A see-through cover is wanted for a pipette-tip rack, 500,000 a year, to keep dust off, admit steam at 121 °C, stay open unaided and bear a 5 N lift. With the bench as z = 0 and the rack centred, the body's rim is 122.5 x 82 mm at z = 86, the tips fill 107.8 x 71.8 mm up to z = 103.5 and may rise 4 mm at most, and headed 4.5 mm hinge pins stand out from x = ±62.75 at y = 34, z = 72.5, with 2.1 mm under the head; the rear wall is at y = 40.5 there. At the front a sprung tongue, 7.5 mm wide with its underside at z = 74.5, reaches y = -48 and has a 1 mm barb pointing down from y = -45.1 outward; on top, the next rack's feet measure 116.5 x 76 mm overall.

PP is chosen because the latch can then be a folding flap in the same injection moulding, and because it stands the steam.

The hood, mostly 1 mm thick, overlaps the rim by 4 mm without sealing. Six long ribs land on the rim as the stop. The roof lies 3 mm above the tips, inside the 4 mm they may rise.

Two ears, 1.5 mm thick with 4.8 mm holes, snap over the pin heads. The rear edge meets the body's rear wall at 107°, so the lid's own weight keeps it open.

The flap is 22 mm wide and hangs on a web 0.3 mm thick. It is moulded standing out and folds down by 70°. Its 9 mm window clears the tongue by 0.75 mm a side, and the window's far edge hooks underneath, behind the barb. A thumb lug stands above it.

Corner ridges 1.5 mm high hold the next rack's feet with 0.4 mm of play a side.

The model, in FreeCAD:

```python
"""Lid, as it lies when shut, but with z = 0 at its lower edge, 82 mm above the bench."""

import FreeCAD as App
import Part
from FreeCAD import Vector
from math import atan, cos, radians, sin, tan

PITCH = 9
PLAY = 0.2  # between mouldings
RIB_T, RIB_DRAFT = 0.6, 0.5
BASE_WALL = 1.2
LID_WALL = 1
BASE_L, BASE_W, BASE_R, RIM_Z, BASE_DRAFT = 122.5, 82, 3, 86, 2
CATCH_Z = 74.5
PIN_Y = 34
PIN_Z = 72.5
PIN_D = 4.5
LID_L, LID_W, LID_H, LID_R, LID_DRAFT = 128.5, 88, 25.5, 5, 1.5
LID_Z, ROOF_R = 82, 2
EDGE_LEAD, EDGE_H = 0.4, 4  # a bevel inside the front edge, which swings past the tips
RIB_GROWTH = 2  # ribs stand out further toward the roof
STOP_X, STOP_Y = 4 * PITCH, 20.5  # long ribs, which land on the rim
GUSSET_X, GUSSET_Y, GUSSET_H = 53, 32.5, 11  # short ribs
RIDGE_H = 1.5  # corner ridges for the feet of the next rack
EAR_D, EAR_ROOT, EAR_T, EAR_HOLE = 10, 12, 1.5, PIN_D + 0.3
LUG_L, LUG_OUT, LUG_T, LUG_ROOT, LUG_Z = 5.5, 4, 1, 3.5, 0.7
FLAP_L, FLAP_H, FLAP_T, FLAP_R, FLAP_FOLD, FLAP_WINDOW = 22, 17, 1.2, 2.5, 70, 9
WEB_T, WEB_L = 0.3, 1.5  # living hinge
FOLD_Y, FOLD_Z = -(LID_W + WEB_L) / 2, WEB_T / 2

ORIGIN, X_AXIS, Y_AXIS, Z_AXIS = Vector(0, 0, 0), Vector(1, 0, 0), Vector(0, 1, 0), Vector(0, 0, 1)


def slope(angle):
    return tan(radians(angle))


def base_half(size, z):
    """Half the base's length or width at height z."""
    return size / 2 - (RIM_Z - z) * slope(BASE_DRAFT)


BOSS_X = LID_L / 2 - EAR_T


def tapered_box(bottom, top, z_bottom, z_top):
    """A block between two rectangles, each given as (x min, x max, y min, y max)."""
    x1, x2, y1, y2 = bottom
    x3, x4, y3, y4 = top
    # makeWedge tapers along y, so the block is made lying down
    block = Part.makeWedge(x1, z_bottom, -y2, -y4, x3, x2, z_top, -y1, -y3, x4)
    return block.rotated(ORIGIN, X_AXIS, 90)


def cross_prism(points, half):
    """A prism on a profile of (y, z) points, which reaches half each way from the middle."""
    corners = [Vector(-half, y, z) for y, z in points]
    return Part.Face(Part.makePolygon(corners + corners[:1])).extrude(Vector(2 * half, 0, 0))


def rectangle(length, width, z):
    x, y = length / 2, width / 2
    return Part.makePolygon([Vector(-x, -y, z), Vector(x, -y, z), Vector(x, y, z), Vector(-x, y, z), Vector(-x, -y, z)])


def drafted_block(length, width, radius, z_wide, z_narrow, draft, edge):
    """A block with round corners that narrows from z_wide to z_narrow, where its edge is rounded."""
    x, y = length / 2, width / 2
    d = (z_narrow - z_wide) * slope(draft)
    block = tapered_box((-x, x, -y, y), (d - x, x - d, d - y, y - d), z_wide, z_narrow)
    block = block.makeFillet(radius, [e for e in block.Edges if e.BoundBox.ZLength > 0.1])
    return block.makeFillet(edge, [e for e in block.Edges if e.CenterOfMass.z > z_narrow - 0.01])


def hood(inset, skirt):
    """The lid's outer form, or the room in it, carried on below the rim by skirt."""
    grow = 2 * (skirt * slope(LID_DRAFT) - inset)
    return drafted_block(LID_L + grow, LID_W + grow, LID_R - inset, -skirt, LID_H - inset, LID_DRAFT, ROOF_R - inset)


def lid_ribs():
    """Ribs inside the end walls and the front wall: the long ones stop the lid on the base's rim."""
    inner_x, inner_y = BASE_L / 2 - BASE_WALL + 1.5 * PLAY, BASE_W / 2 - BASE_WALL + 2 * PLAY
    ribs = []
    for x, y, z in ((STOP_X, STOP_Y, RIM_Z - LID_Z), (GUSSET_X, GUSSET_Y, LID_H - GUSSET_H)):
        rib = Part.makeLoft([
            rectangle(LID_R, RIB_T, z),
            rectangle(LID_R + 2 * RIB_GROWTH, RIB_T + 2 * (LID_H - z) * slope(RIB_DRAFT), LID_H),
        ], True, True)
        turned = rib.rotated(ORIGIN, Z_AXIS, 90)
        for side in (-1, 1):
            for end in (-1, 1):
                ribs.append(rib.translated(Vector(side * (inner_x + LID_R / 2), end * y, 0)))
            ribs.append(turned.translated(Vector(side * x, -inner_y - LID_R / 2, 0)))
    # behind the long ribs the end walls are as thick as the ears
    lean = LID_H * slope(LID_DRAFT)
    corners = [Vector(x, STOP_Y, z) for x, z in
               ((BOSS_X + lean, -LID_H), (LID_L, -LID_H), (LID_L, LID_H), (BOSS_X - lean, LID_H))]
    boss = Part.Face(Part.makePolygon(corners + corners[:1])).extrude(Vector(0, LID_W / 2, 0))
    return ribs + [boss, boss.mirror(ORIGIN, X_AXIS)]


def ridge():
    """The stacking ridge on the corner at +x, +y: two legs and a round corner, drafted all round."""
    x, y = [base_half(size, 0) + 2 * PLAY - BASE_R for size in (BASE_L, BASE_W)]  # the corner's centre
    inner, outer = BASE_R, BASE_R + LID_WALL
    d = RIDGE_H * slope(BASE_DRAFT)
    top = LID_H + RIDGE_H
    leg_x = tapered_box((STOP_X, x, y + inner, y + outer), (STOP_X + d, x, y + inner + d, y + outer - d), LID_H, top)
    leg_y = tapered_box((x + inner, x + outer, STOP_Y, y), (x + inner + d, x + outer - d, STOP_Y + d, y), LID_H, top)
    section = [Vector(x + r, y, z) for r, z in
               ((inner, LID_H), (outer, LID_H), (outer - d, top), (inner + d, top))]
    corner = Part.Face(Part.makePolygon(section + section[:1])).revolve(Vector(x, y, 0), Z_AXIS, 90)
    return corner.multiFuse([leg_x, leg_y]).removeSplitter()


def flap_point(along, below):
    """(y, z) of a point on the flap: along it from the fold, and below the web's middle."""
    a = radians(FLAP_FOLD)
    return FOLD_Y - along * sin(a) + below * cos(a), FOLD_Z - along * cos(a) - below * sin(a)


def flap_window():
    """The opening that takes the catch; its square far edge goes under the tongue."""
    edge = LID_Z + FOLD_Z - CATCH_Z
    return cross_prism([(-LID_W / 2, -FLAP_T), (-LID_W / 2, FLAP_T), flap_point(edge, -FLAP_T),
                        flap_point(edge, FLAP_T - WEB_T / 2)], FLAP_WINDOW / 2)


def flap():
    """The latch: a windowed flap on a living hinge, which folds down over the catch."""
    top, under = -WEB_T / 2, FLAP_T - WEB_T / 2
    latch = cross_prism([(LID_WALL / 2 - LID_W / 2, 0), (LID_WALL / 2 - LID_W / 2, WEB_T), (FOLD_Y, WEB_T),
                         flap_point(FLAP_H, top), flap_point(FLAP_H, under), flap_point(WEB_L, under),
                         flap_point(WEB_L / 2, -top), (FOLD_Y, 0)], FLAP_L / 2)
    outline = Part.makeBox(FLAP_L, 2 * FLAP_H, 2 * FLAP_H,
                           Vector(-FLAP_L / 2, flap_point(FLAP_H, under)[0], -FLAP_H))
    outline = outline.makeFillet(FLAP_R, [e for e in outline.Edges if e.BoundBox.ZLength > FLAP_H])
    return latch.common(outline).cut(flap_window())


drop = LID_Z - PIN_Z
room = hood(LID_WALL, drop + EAR_D).cut(lid_ribs())
lid = hood(0, drop + EAR_D).cut(room)

# below the rim only the two ears remain
r = EAR_D / 2
a = 2 * atan((EAR_D / 2 - EAR_D / 3) / drop)  # where the ear's back edge leaves its round end
start = Vector(-LID_L, PIN_Y - r, -drop)
end = Vector(-LID_L, PIN_Y + r * cos(a), -drop + r * sin(a))
arc = Part.Arc(start, Vector(-LID_L, PIN_Y, -drop - r), end).toShape()
sides = Part.makePolygon([
    end,
    Vector(-LID_L, PIN_Y + EAR_D / 3, 0),
    Vector(-LID_L, LID_W, 0),
    Vector(-LID_L, LID_W, 2 * LID_H),
    Vector(-LID_L, -LID_W, 2 * LID_H),
    Vector(-LID_L, -LID_W, 0),
    Vector(-LID_L, PIN_Y + EAR_D / 3 - EAR_ROOT, 0),
    start,
])
lid = lid.common(Part.Face(Part.Wire([arc] + sides.Edges)).extrude(Vector(2 * LID_L, 0, 0)))
lid = lid.cut(Part.makeCylinder(EAR_HOLE / 2, 2 * LID_L, Vector(-LID_L, PIN_Y, -drop), X_AXIS))

# stacking ridges
right_back = ridge()
left_back = right_back.mirror(ORIGIN, X_AXIS)
lid = lid.multiFuse([right_back, left_back, right_back.mirror(ORIGIN, Y_AXIS), left_back.mirror(ORIGIN, Y_AXIS)])

# bevel inside the front edge
y = LID_WALL - LID_W / 2
lid = lid.cut(cross_prism([(y - EDGE_LEAD, 0), (y + EDGE_LEAD, 0), (y + EDGE_H * slope(LID_DRAFT), EDGE_H)],
                          LID_L / 2 - LID_R))

# thumb lug
y = -LID_W / 2
lid = lid.fuse(cross_prism([(y + LID_WALL / 2, LUG_Z), (y + LID_WALL / 2, LUG_Z + LUG_ROOT),
                            (y - LUG_OUT, LUG_Z + LUG_T), (y - LUG_OUT, LUG_Z)], LUG_L / 2))
lid = lid.fuse(flap())

result = lid.removeSplitter()
Part.show(result)
```
